The flight controller of an unmanned helicopter sits above the root of the tail boom, on rubber posts that keep vibration from its sensors. A support has to carry those posts.

Datum: the front fixing bolt's station and height, on the centreline.
- Fixings: M5 bolts through flat struts on both sides, at (0, 0) and (130 aft, 106 down). The struts' inside faces are 236 mm apart.
- Posts: four with M4 threads, standing at 74 mm height, at 10 mm forward and 134 mm aft, 34 mm to either side. They are screwed on from below.
- Boom: up to 163 mm in diameter, passing beneath; its top reaches 61 mm height.
- Cables need flat places for stick-on tie mounts beside the controller.

The controller weighs under 1 kg. Rain, pesticide mist, and hands reaching in for service. Make 200 a year.

The boom fills the middle, so the support has to straddle it. One 2 mm sheet of 5052-H32 is bent into a bridge 236 mm wide. Its deck's underside is at 72 mm, about 11 mm above the boom.

The fixing bolts lie on a slope, and the legs follow them: each side tapers from the full 183 mm length at the deck to a narrow foot at the lower bolt. A large triangular window lightens the side and leaves a band about 34 mm wide running from bolt to bolt.

The deck's middle carries nothing, so it is open, 104 × 184 mm. Strips of about 40 mm remain in front and behind; they take the posts through 4.5 mm holes and leave flat metal for the cable mounts.

Laser and brake make it without tools of its own. It is small enough to tumble, which takes the sharpness off edges that hands meet, and is then anodised.

The model, in build123d:

```python
"""Controller cradle.
x runs aft, y to the right and z up, from an origin on the ground under the helicopter's gearbox. The brief's datum, the front fixing bolt, lies at x = 390, z = 586.25."""

import math
from build123d import *

Y = Vector(0, 1, 0)
Z = Vector(0, 0, 1)
CUT, COMMON = Mode.SUBTRACT, Mode.INTERSECT
CLEARANCE = {3: 3.4, 4: 4.5, 5: 5.5, 6: 6.6, 8: 9, 10: 11}  # ISO 273 medium


def side(y=0.0):
    """Sketch plane in (x, z) at y; it extrudes toward -y."""
    return Plane.XZ.offset(-y)


def front(x=0.0):
    """Sketch plane in (y, z) at x."""
    return Plane.YZ.offset(x)


def outline(corners, radius=0):
    """A face from corners (u, v) or (u, v, radius)."""
    points, runs = [Vector(*c[:2]) for c in corners], []
    for k, p in enumerate(points):
        r = corners[k][2] if len(corners[k]) > 2 else radius
        a, b = (points[k - 1] - p).normalized(), (points[(k + 1) % len(points)] - p).normalized()
        half = math.radians(a.get_angle(b)) / 2
        runs.append([p + a * (r / math.tan(half)), p + (a + b).normalized() * (r / math.sin(half) - r), p + b * (r / math.tan(half))] if r else [p])
    edges = []
    for last, run in zip(runs[-1:] + runs, runs):
        edges += [Edge.make_line(last[-1], run[0])] if (last[-1] - run[0]).length > 1e-6 else []
        edges += [Edge.make_three_point_arc(*run)] if len(run) > 1 else []
    face = Face(Wire(edges))
    return face if face.normal_at().Z > 0 else -face


def prism(plane, shape, depth, radius=0, mode=Mode.ADD):
    """Extrudes a face, or the outline through corners, from a plane."""
    extrude(plane * (outline(shape, radius) if isinstance(shape, list) else shape), amount=abs(depth), dir=plane.z_dir * math.copysign(1, depth), mode=mode)


def block(x, y, z, radius=0, along=None, mode=Mode.ADD):
    """A box between pairs of coordinates; radius rounds the edges along one axis, or all."""
    box = Solid.make_box(*(abs(b - a) for a, b in (x, y, z)), Plane((min(x), min(y), min(z))))
    add(box.fillet(radius, box.edges().filter_by(along) if along else box.edges()) if radius else box, mode=mode)


def boss(places, way, d, length, mode=Mode.ADD):
    """Cylinders that start at places."""
    add([Solid.make_cylinder(d / 2, length, Plane(Vector(p), z_dir=way)) for p in places], mode=mode)


def drill(places, way, d, depth):
    boss(places, way, d, depth, CUT)


def folded(line, t):
    """The section of a sheet that lies to the left of a line, bent to an inside radius of its thickness."""
    points = [Vector(p) for p in line]
    lefts = [Z.cross(b - a).normalized() for a, b in zip(points, points[1:])]
    near, far = [], []
    for p, a, b in zip(points, lefts[:1] + lefts, lefts + lefts[-1:]):
        q, turn = p + (a + b) * (t / (1 + a.dot(b))), a.cross(b).Z
        near.append((p.X, p.Y, 0 if abs(turn) < 1e-9 else 2 * t if turn > 0 else t))
        far.append((q.X, q.Y, 0 if abs(turn) < 1e-9 else t if turn > 0 else 2 * t))
    return near + far[::-1]


TUB_HALF = 120
SHEET = 2
INNER = TUB_HALF - SHEET  # half the cradle's width, out to the struts' inside faces
MAST_LEAN, SHAFT_Z, LAY = 2.5, 588, 68  # from here to BULKHEAD_X, the lines only place the front strut's first bolt, which the cradle does not use
GEARBOX = Pos(0, 0, SHAFT_Z) * Rot(-MAST_LEAN, 0, 0) * Pos(0, 0, -LAY)
ENGINE = Pos(GEARBOX.position)
ENGINE_FACE, POT_FACE = -205, 90
ENGINE_LUGS, POT_FEET = [(y, -30) for y in (-92, 92)], [(y, 16) for y in (-72, 72)]
BULKHEAD_T = 12
MOUNT_GAP = 2
UNIT_MOUNTS = {"Front bulkhead": [ENGINE.position + Vector(ENGINE_FACE, *lug) for lug in ENGINE_LUGS], "Middle bulkhead": [(GEARBOX * Pos(POT_FACE, *foot)).position for foot in POT_FEET]}
BULKHEAD_X = {name: mounts[0].X + MOUNT_GAP + BULKHEAD_T / 2 for name, mounts in UNIT_MOUNTS.items()}
STRUTS = {"Front strut": [(BULKHEAD_X["Middle bulkhead"], 490), (312, 606)], "Rear strut": [(312, 650), (390, 586.25), (520, 480)], "Lower strut": [(320, 372), (520, 480)]}  # their bolts, as (x, z)
CRADLE_X, CRADLE_Z = (362, 545), 660
CONTROLLER_X, CASE_FEET = 452, [(x, y) for x in (-72, 72) for y in (-34, 34)]


def tub_holes(places, d):
    """Holes through both sides of the cradle at places (x, z)."""
    drill([(x, -TUB_HALF - 1, z) for x, z in places], Y, d, 2 * TUB_HALF + 2)


x0, x1 = CRADLE_X
with BuildPart() as cradle:
    prism(front(x0), folded([(INNER, 460), (INNER, CRADLE_Z), (-INNER, CRADLE_Z), (-INNER, 460)], SHEET), x1 - x0)
    prism(side(TUB_HALF), [(x0, 670), (x0, 590, 10), (510, 472, 8), (533, 472, 8), (x1, 630, 20), (x1, 670)], 2 * TUB_HALF, mode=COMMON)
    prism(side(TUB_HALF), [(380, 640), (380, 620), (512, 512), (522, 640)], 2 * TUB_HALF, 9, CUT)
    block((400, 504), (-92, 92), (CRADLE_Z - SHEET, CRADLE_Z), 20, Axis.Z, CUT)
    drill([(CONTROLLER_X + x, y, CRADLE_Z) for x, y in CASE_FEET], -Z, CLEARANCE[4], SHEET)
    tub_holes(STRUTS["Rear strut"][1:], CLEARANCE[5])

result = cradle.part
```
